The body of a vacuum gripper bar is a sealed chamber with fifty ball valves in its floor. Take the middle of its underside as datum, with x along the bar. Valves with loose 4 mm balls sit on a grid of ten by five, 43 mm along and 21 mm across; a slotted film below keeps the balls in. Inside, an ejector 26 mm across lies along the bar at y = 30, z = 37. End caps bolt on with M6 at y = ±57.5, z = 8 and 62. M8 slot nuts, series 8, carry the bar from above at y = ±41. An M5 sensing fitting enters the top centre. With 15 mm caps and 0.8 mm gaskets the bar may be 450 mm long. Vacuum reaches 0.7 bar, and the bar may carry 490 N. 80 a year.

Nearly every feature runs the full length, so I extrude the section in 6063-T6 and saw it to 410.4 mm. One die gives a closed chamber, two T-slots, four screw channels and the valve ribs, with no joints along its length to leak.

The outside is 130 × 70 mm with 2.5 mm walls. Five floor ribs, 8 mm wide, reach up to z = 10 and give the valves their depth: a 5 mm bore, 6.5 mm deep, for the ball, then a 2 mm hole as its seat. Beside each valve a 0.75 mm leak through the thin floor lets a closed cell draw again once it is covered.

At 0.7 bar the floor spans 105 mm between the corner bosses. As a strip held at both edges it sees 0.07 × 105² / 12 = 64 N mm per mm, or 62 MPa in 2.5 mm, which the alloy bears easily.

A roof rib, 6 mm thick, gives the M5 sensing port its thread. The screw channels come out of the die at tapping size.

The part in CadQuery (millimetres):

```python
"""Profile."""

import cadquery as cq

SIDES = (-1, 1)

BAR_L, BAR_W, BAR_H = 442, 130, 70
BAR_R, BAR_FOOT_R = 5, 2  # upper and lower edges
CAP_T = 15
GASKET_GAP = 0.8
PROFILE_L = BAR_L - 2 * (CAP_T + GASKET_GAP)
WALL, INNER_R = 2.5, 1
RIB_W, RIB_H, ROW_PITCH, ROWS = 8, 10, 21, 5  # floor ribs that hold the ball valves
CELL_PITCH, CELLS = 43, 10  # valves along a rib
CHAMBER_D = 5
CHAMBER_H = 6.5
SEAT_D = 2
BLEED_D, BLEED_Y = 0.75, 5.5  # a set leak beside each ball: a cell that is covered late draws again, and dead cells lower the gauge's reading
SLOT_Y, SLOT_MOUTH, SLOT_LIP, SLOT_W, SLOT_DEEP = 41, 8.2, 4.5, 16, 12.2  # T-slot, series 8, its inside
ROOF_RIB_W, ROOF_RIB_T = 14, 6  # takes the sensing port
CHANNEL_Y, CHANNEL_INSET, CHANNEL_BOSS = 57.5, 8, 5  # screw channels in the four corners
CHANNEL_D = 5  # core hole of the M6 threads
THREAD_D, THREAD_L = 6, 14
PORT_D = 5
CAP_SCREWS = [(s * CHANNEL_Y, z) for s in SIDES for z in (CHANNEL_INSET, BAR_H - CHANNEL_INSET)]
SHOULDER_Z = BAR_H - SLOT_DEEP - WALL  # underside of the T-slots
ROW_YS = [(k - (ROWS - 1) / 2) * ROW_PITCH for k in range(ROWS)]
VALVES = [((k - (CELLS - 1) / 2) * CELL_PITCH, y) for y in ROW_YS for k in range(CELLS)]


def profile_outside():
    """The extrusion's outside, with its two T-slots."""
    lip = BAR_H - SLOT_LIP
    slots = [(0, s * SLOT_Y) for s in SIDES]
    mouths = cq.Workplane("XY", origin=(0, 0, BAR_H)).pushPoints(slots).rect(PROFILE_L, SLOT_MOUTH).extrude(-SLOT_LIP)
    grooves = cq.Workplane("XY", origin=(0, 0, lip)).pushPoints(slots).rect(PROFILE_L, SLOT_W).extrude(SLOT_LIP - SLOT_DEEP)
    body = (
        cq.Workplane("XY")
        .box(PROFILE_L, BAR_W, BAR_H, centered=(True, True, False))
        .edges("|X and >Z")
        .fillet(BAR_R)
        .edges("|X and <Z")
        .fillet(BAR_FOOT_R)
        .cut(mouths)
        .cut(grooves)
    )

    def in_slot(e):
        return abs(e.Center().y) < SLOT_Y + SLOT_W / 2 + 1

    return (
        body.edges("|X")
        .filter(lambda e: in_slot(e) and e.Center().z < lip - 0.1)
        .fillet(INNER_R)
        .edges("|X")
        .filter(lambda e: in_slot(e) and e.Center().z > lip - 0.1)
        .fillet(0.5)
    )


def profile_cavity():
    """The vacuum chamber: roof rib, T-slot housings, screw bosses and the ribs on the floor."""
    side, housing, boss = BAR_W / 2 - WALL, SLOT_Y - SLOT_W / 2 - WALL, CHANNEL_Y - CHANNEL_BOSS
    right = [(boss, WALL), (boss, CHANNEL_INSET + CHANNEL_BOSS), (side, CHANNEL_INSET + CHANNEL_BOSS), (side, SHOULDER_Z), (housing, SHOULDER_Z),
             (housing, BAR_H - WALL), (ROOF_RIB_W / 2, BAR_H - WALL), (ROOF_RIB_W / 2, BAR_H - ROOF_RIB_T)]
    ribs = [p for y in ROW_YS for p in ((y - RIB_W / 2, WALL), (y - RIB_W / 2, RIB_H), (y + RIB_W / 2, RIB_H), (y + RIB_W / 2, WALL))]
    return (
        cq.Workplane("YZ", origin=(-PROFILE_L / 2, 0, 0))
        .polyline(ribs + right + [(-y, z) for y, z in reversed(right)])
        .close()
        .extrude(PROFILE_L)
        .edges("|X")
        .fillet(INNER_R)
    )


def valve_bores():
    """Ball chambers with their drill points, and the seats above them."""
    chamber_r, seat_r = CHAMBER_D / 2, SEAT_D / 2
    seat_z = CHAMBER_H + 0.3 * CHAMBER_D * (1 - seat_r / chamber_r)
    bore = (
        cq.Workplane("XZ")
        .polyline([(0, 0), (chamber_r, 0), (chamber_r, CHAMBER_H), (seat_r, seat_z), (seat_r, RIB_H + 1), (0, RIB_H + 1)])
        .close()
        .revolve(360, (0, 0), (0, 1))
        .val()
    )
    return cq.Compound.makeCompound([bore.moved(cq.Location((x, y, 0))) for x, y in VALVES])


channels = cq.Workplane("YZ", origin=(-PROFILE_L / 2, 0, 0)).pushPoints(CAP_SCREWS).circle(CHANNEL_D / 2).extrude(PROFILE_L)
bleeds = cq.Workplane("XY").pushPoints([(x, y + BLEED_Y) for x, y in VALVES]).circle(BLEED_D / 2).extrude(WALL + 0.5)
port = cq.Workplane("XY", origin=(0, 0, BAR_H)).circle(PORT_D / 2).extrude(-(ROOF_RIB_T + 2))

profile = profile_outside().cut(profile_cavity()).cut(channels)
for s in SIDES:
    threads = cq.Workplane("YZ", origin=(s * PROFILE_L / 2, 0, 0)).pushPoints(CAP_SCREWS).circle(THREAD_D / 2).extrude(-s * THREAD_L)
    profile = profile.cut(threads)
profile = profile.cut(valve_bores()).cut(bleeds).cut(port)

result = profile
```
